- Closes a small housing on a finger's back, in which the necks of two air bellows meet. In 5 of the 13 housings, one neck meets an air inlet instead.
- Datum: the underside of the housing's lower half, at its centre; x along the finger, z up.
- The lower half is 16 x 16 mm and ends at z = 9. Its floor is at z = 1.6, its side walls' inner faces at y = ±6.9.
- Two bars inside it run along x. Their outer faces are at y = ±4.6, their undersides at z = 4.5, their tops at z = 6.3. Windows under them reach from x = -3.25 to 3.25.
- The necks lie on the axis z = 9, 8 mm across in both end walls. Each has an 8.6 mm bead just inside the wall that must not slip out.
- The bellows can lift the part with up to 14 N.
- Put on by hand, without tools. 468,000 a year.

Nearly half a million a year, fitted by hand, rules out screws, so the cap snaps on. Two hooks hang from its roof and catch under the bars by 0.5 mm.

The roof is at z = 17, well above the necks, to give the hooks length. From roof to catch they are 11.3 mm long and 1.1 mm thick, so snapping strains them by 1.5 x 1.1 x 0.5 / 11.3² = 0.6%. ABS takes that easily. At half the length it would be 2.6%.

Above each catch a 6.5 x 1 mm slot goes up through the roof. The upper mould half reaches through it to form the catch, so the tool needs no slides.

The end walls are 1.3 mm thick and have half-round seats for the 8 mm necks. The beads rest behind them. Side walls are 1.1 mm and the roof 1.4 mm, thin enough for a short cycle. The outer edges are rounded by 0.7 mm, because hands and sleeves brush over them.

The model, in CadQuery:

```python
"""Mount cap."""

import math
import cadquery as cq

SIDES = (-1, 1)
NECK_D = 8
MOUNT_W = 16
MOUNT_H = 17
MOUNT_L = 16
MOUNT_SEAM = 9
MOUNT_WALL, MOUNT_END, MOUNT_ROOF, MOUNT_FLOOR, MOUNT_EDGE = 1.1, 1.3, 1.4, 1.6, 0.7
SLOT_Y, SLOT_L, SLOT_W, CATCH_Z, CATCH = 4.7, 6.5, 1, 4.5, 0.5  # the cap's two slots lie over its snap hooks
LATCH_STEP = 0.2  # from each slot to the edge, the hook's back lies so much below the cap's top
CATCH_T = 1.2
CATCH_PLAY = 0.2


def pad(x0, x1, y0, y1, z0, z1, taper):
    """A block that stands on z0 and narrows toward z1."""
    width, depth, height = abs(x1 - x0), abs(y1 - y0), abs(z1 - z0)
    if taper < 0:  # drawn from its wide end, which keeps the corners sharp
        spread = 2 * height * math.tan(math.radians(-taper))
        width, depth = width + spread, depth + spread
        z0, z1, taper = z1, z0, -taper
    foot = cq.Plane(
        origin=((x0 + x1) / 2, (y0 + y1) / 2, z0),
        xDir=(1, 0, 0),
        normal=(0, 0, 1 if z1 > z0 else -1),
    )
    return cq.Workplane(foot).rect(width, depth).extrude(height, taper=taper)


def neck_seats(length):
    """The round seats in a mount's end walls."""
    return cq.Workplane("YZ", origin=(0, 0, MOUNT_SEAM)).circle(NECK_D / 2).extrude(length, both=True)


def cap_room(length):
    x, y = length / 2 - MOUNT_END, MOUNT_W / 2 - MOUNT_WALL
    return pad(-x, x, -y, y, MOUNT_SEAM, MOUNT_H - MOUNT_ROOF, taper=1.5)


length = MOUNT_L

x0, x1 = -SLOT_L / 2, SLOT_L / 2
cap = (
    pad(-length / 2, length / 2, -MOUNT_W / 2, MOUNT_W / 2, MOUNT_SEAM, MOUNT_H, taper=1.5)
    .edges("not <Z")
    .fillet(MOUNT_EDGE)
)
for s in SIDES:
    cap = cap.cut(
        pad(x0 - 0.2, x1 + 0.2, s * (SLOT_Y - SLOT_W / 2), s * MOUNT_W / 2, MOUNT_H - LATCH_STEP, MOUNT_H + 1, taper=-5)
    )
cap = cap.cut(cap_room(length)).cut(neck_seats(length))

nose, back, top, tip = SLOT_Y - 0.1 - CATCH, SLOT_Y + CATCH_T - 0.15, CATCH_Z - CATCH_PLAY, MOUNT_FLOOR + 0.3
catch = [(nose, top), (nose, top - 0.6), (SLOT_Y + 0.1, tip), (back - 0.05, tip), (back, top)]
for s in SIDES:  # snap hooks
    cap = cap.union(
        pad(x0 + 0.6, x1 - 0.6, s * (SLOT_Y - 0.3), s * (SLOT_Y + CATCH_T), MOUNT_H - MOUNT_ROOF, CATCH_Z - 0.6, taper=0.6)
    )
    cap = cap.union(
        cq.Workplane("YZ", origin=(x0 + 0.8, 0, 0))
        .polyline([(s * y, z) for y, z in catch])
        .close()
        .extrude(x1 - x0 - 1.6)
    )

for s in SIDES:
    cap = cap.cut(
        pad(x0, x1, s * (SLOT_Y - SLOT_W), s * SLOT_Y, CATCH_Z - CATCH_PLAY, MOUNT_H + 1, taper=-0.6)
    )

result = cap
```
